Three brittle magnet rings are stacked on a stainless 304 post inside a spinning rotor. They must not lift or rattle; this part holds them down.
- Datum: top face of the upper ring. The rings are 27 outside and 21 bore, in mm.
- Post: M20 x 1 male thread from 1 to 5 above the datum.
- A fixed bridge stands 5.7 above the datum, and the post with its rings may be raised by 0.7.
- A rotating ring of 29 bore surrounds this part; the rotating magnets under that ring, 28 bore, reach 0.15 above the datum.
- The magnets push the rings down, away from this part, with 30 N, so it sees only handling and shock.
- High vacuum, baked to 100 °C; no grease.
- Fitted once, on the bench; 3,000 a year.

With no grease allowed, a stainless nut could seize on the stainless post. Aluminium 6061 avoids that pairing and is strong enough for a part that sees only shocks. It is turned from bar.

The outside is 27 mm, the same as the magnets: it covers their whole face and leaves 1 mm to the rotating ring. The height is 5 mm, which uses all the thread on the post and just leaves the 0.7 mm of adjustment under the bridge.

Two flats, 24 mm across and 2 mm high, take a thin spanner at the top. The lower face stays a full ring, so the brittle magnet is loaded evenly. The nut is run down only until the rings touch, then locked with vacuum epoxy, since tightening it hard could crack them.

The model, in build123d:

```python
"""Magnet clamp, drawn upside down: z = 0 is its top face, with the flats, and the face at z = 5 lies on the upper magnet ring."""

from collections import namedtuple
from build123d import *

Thread = namedtuple("Thread", "d pitch angle", defaults=[60])
M20F = Thread(20, 1)
EDGE = 0.3


def section(*corners, foot=0):
    """Half section of a round piece from corners (diameter, height[, chamfer]): out, up the outside, down the inside."""
    spots = [Vector(d / 2, z - foot) for d, z, *_ in corners]
    points = []
    for k, (spot, corner) in enumerate(zip(spots, corners)):
        neighbours = spots[k - 1], spots[(k + 1) % len(spots)]
        points += [spot + (n - spot).normalized() * corner[2] for n in neighbours] if any(corner[2:]) else [spot]
    return [(round(p.X, 4), round(p.Y, 4)) for p in points]


INNER_MAGNET_D = 27
CLAMP_H = 5
CLAMP_FLATS = 24
CLAMP_FLAT_H = 2
BODY_D = 91
CLAMP = section((M20F.d, 0), (INNER_MAGNET_D, 0), (INNER_MAGNET_D, CLAMP_H, EDGE), (M20F.d, CLAMP_H))
UP = (Align.CENTER, Align.CENTER, Align.MIN)


def turned(half_section, *grooves):
    """A half section revolved about z, less its outside grooves."""
    with BuildPart() as part:
        with BuildSketch(Plane.XZ):
            Polygon(*half_section, align=None)
            for groove in grooves:
                with Locations((groove.root / 2, groove.z)):
                    Rectangle(BODY_D, groove.width, align=Align.MIN, mode=Mode.SUBTRACT)
        revolve(axis=Axis.Z)
    return part.part


blank = turned(CLAMP)
count = 2
across = CLAMP_FLATS
height = CLAMP_FLAT_H
z = 0

with BuildPart() as part:
    add(blank)
    with Locations((0, 0, z)), PolarLocations(across, count):
        Box(across, 2 * across, height, align=UP, mode=Mode.SUBTRACT)

result = part.part
```
